This is the toe board along the rear part of a model excavator's lower catwalk, and it also carries the railing.

Lengths are from the boarding ladder's middle, aft; heights from the underside of the 1.2 mm catwalk floor. The floor's outer edge runs straight to 143 mm, then turns inward, 12 mm over the next 22 mm. Forward, the ladder's post ends at 23 mm. A pivot with a 5 mm flange and a screw head comes out past that post to 25.7 mm. Its axis is 3 mm below the floor's underside and 4 mm outside the floor's edge.

The railing has four flat posts, 2.6 mm wide, at 37.5, 65.5, 93.5 and 123.5 mm. Each is held to the board's outer face by two saddles, and each saddle has two M1.6 screws 7 mm apart, 6 mm long, with 4 mm of that inside the saddle.

Loads are only handling. It is outdoors and painted. 60 a year.

The saddles' screws settle the thickness. They reach 2 mm beyond the saddle, so I make the board of 2 mm stainless 304 and tap it. That gives each M1.6 screw more than five threads, with no nuts to show on the walking side.

The board is 24 mm high: 3 mm below the floor's underside, so that the floor's edge is covered and can be welded to it, and the rest above as the toe board. Each post gets two rows of holes 15 mm apart, as far apart as the height sensibly allows, since that distance resists a push on the rail.

It starts at 23.5 mm, half a millimetre clear of the ladder's post, and follows the floor with one bend of about 29°. At the front lower corner a notch 7.5 mm long and 3 mm high lets the ladder's pivot turn freely. Outline, notch and bend need only the laser and the press. The sixteen holes are drilled in a jig, so the saddles fit without filing.

CAD program (build123d, mm):

```python
"""Rear kick plate. x runs aft, with the ladder's middle at x = 125; z runs up, with the floor's underside at z = 163."""

from math import acos, sin, tan
from build123d import *

SIDES = (-1, 1)  # left, right
RIGHT = (0, 1, 0)
AFT = (1, 0, 0)
UP = (0, 0, 1)
CUT = Mode.SUBTRACT
KICK = 2
POST_CLAMP_PITCH = 7
LOWER_FLOOR = 163
LOWER_KICK = (160, 184)
REAR_PATH = [(148.5, -196), (268, -196), (290, -184)]
REAR_POSTS = [(0, 14), (0, 42), (0, 70), (0, 100)]
LADDER_X = 125
LADDER_PIVOT = (-200, 160)


def plan(z=0):
    """A plane seen from above: sketches are (x, y), and grow toward +z."""
    return Plane.XY.offset(z)


def side(y=0):
    """A plane seen from the left: sketches are (x, z), and grow toward -y."""
    return Plane.XZ.offset(-y)


def rounded_path(points, radii, closed):
    """The edges through the points, each corner rounded by its radius."""
    points, runs = [Vector(p) for p in points], []
    for k, (p, r) in enumerate(zip(points, radii)):
        if not r or not closed and k in (0, len(points) - 1):
            runs.append((p, None, p))
            continue
        a, b = (points[k - 1] - p).normalized(), (points[(k + 1) % len(points)] - p).normalized()
        half = acos(a.dot(b)) / 2
        runs.append((p + a * (r / tan(half)), p + (a + b).normalized() * (r / sin(half) - r), p + b * (r / tan(half))))
    edges = []
    for k, (start, middle, end) in enumerate(runs):
        if middle is not None:
            edges.append(Edge.make_three_point_arc(start, middle, end))
        onward = runs[(k + 1) % len(runs)][0]
        if (closed or k < len(runs) - 1) and (onward - end).length > 1e-6:
            edges.append(Edge.make_line(end, onward))
    return edges


def outline(points, plane=Plane.XY, radius=0):
    """A face through corners (u, v) or (u, v, radius)."""
    if sum(a[0] * b[1] - b[0] * a[1] for a, b in zip(points, [*points[1:], points[0]])) < 0:
        points = points[::-1]
    return plane * Face(Wire(rounded_path([p[:2] for p in points], [p[2] if len(p) > 2 else radius for p in points], True)))


def window(u0, u1, v0, v1, plane=Plane.XY, radius=0):
    return outline([(u0, v0), (u1, v0), (u1, v1), (u0, v1)], plane, radius)


def discs(d, centres, plane=Plane.XY):
    return [plane * Pos(*c) * Face(Wire.make_circle(d / 2)) for c in centres]


def folded(points, thickness, plane=Plane.XY, radius=None):
    """The section of a folded sheet: one skin runs through the points, and the metal lies to the left of it."""
    points, radius = [Vector(p) for p in points], radius or thickness
    ways = [(b - a).normalized() for a, b in zip(points, points[1:])]
    normals = [Vector(-w.Y, w.X) for w in (ways[0], *ways, ways[-1])]
    other = [p + (m + n) * (thickness / (1 + m.dot(n))) for p, m, n in zip(points, normals, normals[1:])]
    lefts = [a.cross(b).Z > 0 for a, b in zip(ways, ways[1:])]
    skin = [(p.X, p.Y, r) for p, r in zip(points, [0, *(radius + thickness * t for t in lefts), 0])]
    back = [(p.X, p.Y, r) for p, r in zip(other, [0, *(radius + thickness * (not t) for t in lefts), 0])]
    return outline(skin + back[::-1], plane)


def slab(faces, thickness, mode=Mode.ADD):
    """Extrudes equally to both sides of the sketch."""
    extrude(faces, thickness / 2, both=True, mode=mode)


def drill(d, centres, plane=Plane.XY, depth=None):
    """Holes into the face that the plane looks out of; without a depth, right through."""
    if depth:
        extrude(discs(d, centres, plane), -depth, mode=CUT)
    else:
        slab(discs(d, centres, plane), 1400, CUT)


def facing(point, way, x_dir=None):
    """The plane at a point that looks along a way."""
    way = Vector(way).normalized()
    x_dir = Vector(x_dir or (RIGHT if abs(way.X) > 0.9 else AFT))
    return Plane(point, x_dir - way * x_dir.dot(way), way)


def path_plane(path, straight, run, off=0):
    """The upright plane so far along a straight of a path: it looks outward, with x along the path and y up."""
    a, b = Vector(path[straight]), Vector(path[straight + 1])
    way = (b - a).normalized()
    return facing(a + way * run, way.cross(Vector(UP)), way).offset(off)


def clamp_heights(kick):
    return kick[0] + (5.5 if kick == LOWER_KICK else 3.5), kick[1] - 3.5


def kick_plate(path, kick, posts):
    with BuildPart() as plate:
        extrude(folded(path[::-1], KICK, plan(kick[0])), kick[1] - kick[0])
        for post in posts:
            drill(1.6, [(s * POST_CLAMP_PITCH / 2, z) for s in SIDES for z in clamp_heights(kick)], path_plane(path, *post, KICK), KICK)
    return plate.part


path = REAR_PATH
posts = REAR_POSTS

with BuildPart() as plate:
    add(kick_plate(path, LOWER_KICK, posts))
    slab(window(LADDER_X - 31, LADDER_X + 31, LOWER_KICK[0], LOWER_FLOOR, side(LADDER_PIVOT[0])), 12, CUT)  # room for the ladder's pivots

result = plate.part
```
